Two of these keep the top of a van's sliding door between the walls of its roof track, so 100,000 are needed a year. Distances are measured along the axle from the face of the leg that holds it.

- Axle: fixed, 9 mm in diameter and 14.1 mm long, ending in a head 12.5 mm across and 2 mm thick.
- End play: 0.2 to 0.5 mm.
- Track: walls 20 mm apart. One wall is a lip that starts 4.7 mm out, and the tread must lie wholly beyond its edge. The roof is 19.7 mm out.
- Load: 200 N from either wall.
- Drag from the bore: 10 N at most at that load.
- Door speed: up to 1 m/s.
- -30 to +80 °C, with dust and water. It is greased once, at assembly, and never serviced.

Drag and the lip's edge shape this roller. It is moulded in acetal, 19 mm across, so it touches one wall at a time. A 14.5 mm neck carries the 8 mm tread out to start 6.5 mm from the leg, past the lip's edge.

The bore is 9.2 mm. Its parallel land lies centred under the tread, so the load doesn't tip the roller, and the pressure is about 200/(9 × 6) = 3.7 MPa. Three grooves along the land store grease. With friction of 0.1 the drag is 0.1 × 200 × 4.5/9.5 = 9.5 N, close to the limit and to be tested.

Through the neck the bore opens by 0.5° for release from the mould. Pockets core out the front round the hub, but the tread stays solid beneath its crown. The gate marks sit in dimples in the neck's end, clear of the leg. The tread is crowned by 0.6 mm and will flatten slightly at full load.

CAD program (FreeCAD, mm):

```python
"""Side roller. Axis z; the neck's end is at z = 0."""

import FreeCAD as App
import Part
from FreeCAD import Vector
from math import atan2, cos, pi, radians, sin, sqrt, tan

roller_d, roller_l = 19, 14.5
tread_w, tread_crown, tread_edge_r = 8, 0.6, 0.7
neck_d, recess_d, recess_depth = 14.5, 14.5, 0.8  # depth of the recess
rib_w, hub_d, pocket_depth = 2, 12.4, 2.5  # cored out round the pin's head, solid under the crown
bore_play = 0.2
grooves, groove_r = 3, 0.5  # along the bore's land, filled with lithium grease on assembly
draft_angle, bore_draft = 1, 0.5
gates, gate_d, gate_circle_d = 3, 1.6, 12  # pin gates in the neck's end
dimple_r, dimple_depth, pip_h = 3, 0.4, 0.3  # the pip that a gate leaves lies sunk, clear of the leg
journal_d = 9  # runs greased
edge_r = 0.4  # chamfer at the bore's mouth, radius round the pockets' floors
land_l = tread_w - 2 * recess_depth  # the parallel part of a roller's bore, centred under the crown

lean, flare = tan(radians(draft_angle)), tan(radians(bore_draft))
bore = (journal_d + bore_play) / 2
tread_z, floor_z = roller_l - tread_w, roller_l - recess_depth
floor_r = recess_d / 2 - recess_depth * lean
root = (neck_d / 2, tread_z)
origin, axis = Vector(0, 0, 0), Vector(0, 0, 1)

# the crown's arc and the rounded edges tangent to it
crown_r = ((tread_w / 2) ** 2 + tread_crown**2) / (2 * tread_crown)
crown_x, crown_z = roller_d / 2 - crown_r, roller_l - tread_w / 2
edge_dz = tread_w / 2 - tread_edge_r
edge_x = crown_x + sqrt((crown_r - tread_edge_r) ** 2 - edge_dz**2)
edge_angle = atan2(edge_dz, edge_x - crown_x)


def edge_point(angle, side):
    return (edge_x + tread_edge_r * cos(angle), crown_z + side * (edge_dz + tread_edge_r * sin(angle)))


def section_arc(*points):
    return Part.Arc(*[Vector(0, r, z) for r, z in points]).toShape()


mid_angle = (edge_angle + pi / 2) / 2
outline = [
    (edge_x, roller_l),
    (recess_d / 2, roller_l),
    (floor_r, floor_z),
    (bore + edge_r, floor_z),
    (bore, floor_z - edge_r),
    (bore, floor_z - land_l),
    (bore + (floor_z - land_l) * flare, 0),
    (neck_d / 2 - tread_z * lean, 0),
    root,
    (edge_x, tread_z),
]
section = Part.Wire([
    Part.makePolygon([Vector(0, r, z) for r, z in outline]),
    section_arc((edge_x, tread_z), edge_point(mid_angle, -1), edge_point(edge_angle, -1)),
    section_arc(edge_point(edge_angle, -1), (roller_d / 2, crown_z), edge_point(edge_angle, 1)),
    section_arc(edge_point(edge_angle, 1), edge_point(mid_angle, 1), (edge_x, roller_l)),
])
roller = Part.Face(section).revolve(origin, axis, 360)
root_edges = [
    e
    for e in roller.Edges
    if isinstance(e.Curve, Part.Circle)
    and e.Curve.Center.isEqual(Vector(0, 0, tread_z), 1e-6)
    and abs(e.Curve.Radius - neck_d / 2) < 1e-6
]
roller = roller.makeFillet(tread_edge_r, root_edges)


def pocket_outline(depth):
    inset = depth * lean
    x, inner, outer = rib_w / 2 + inset, hub_d / 2 + inset, floor_r - inset
    y_inner, y_outer = sqrt(inner**2 - x**2), sqrt(outer**2 - x**2)
    z = floor_z - depth
    a, b = Vector(x, -y_outer, z), Vector(x, y_outer, z)
    c, d = Vector(x, y_inner, z), Vector(x, -y_inner, z)
    return Part.Wire([
        Part.Arc(a, Vector(outer, 0, z), b).toShape(),
        Part.LineSegment(b, c).toShape(),
        Part.Arc(c, Vector(inner, 0, z), d).toShape(),
        Part.LineSegment(d, a).toShape(),
    ])


# pockets between the ribs
pocket = Part.makeLoft([pocket_outline(0), pocket_outline(pocket_depth)], True)
pocket_floor = min(pocket.Faces, key=lambda f: f.CenterOfMass.z)
pocket = pocket.makeFillet(edge_r, pocket_floor.Edges)
roller = roller.cut(pocket).cut(pocket.mirror(origin, Vector(1, 0, 0)))

# grease grooves
groove = Part.makeCylinder(groove_r, land_l, Vector(-bore, 0, floor_z - land_l))
for i in range(grooves):
    roller = roller.cut(groove.rotated(origin, axis, i * 360 / grooves - 90))

# gate pips in their dimples
dimple = Part.makeCylinder(
    dimple_r,
    neck_d / 2,
    Vector(gate_circle_d / 2 + neck_d / 4, 0, dimple_depth - dimple_r),
    Vector(-1, 0, 0),
)
pip = Part.makeCylinder(gate_d / 2, 2 * pip_h, Vector(gate_circle_d / 2, 0, dimple_depth - pip_h))
for i in range(gates):
    roller = roller.cut(dimple.rotated(origin, axis, i * 360 / gates))
    roller = roller.fuse(pip.rotated(origin, axis, i * 360 / gates))

result = roller
Part.show(result)
```
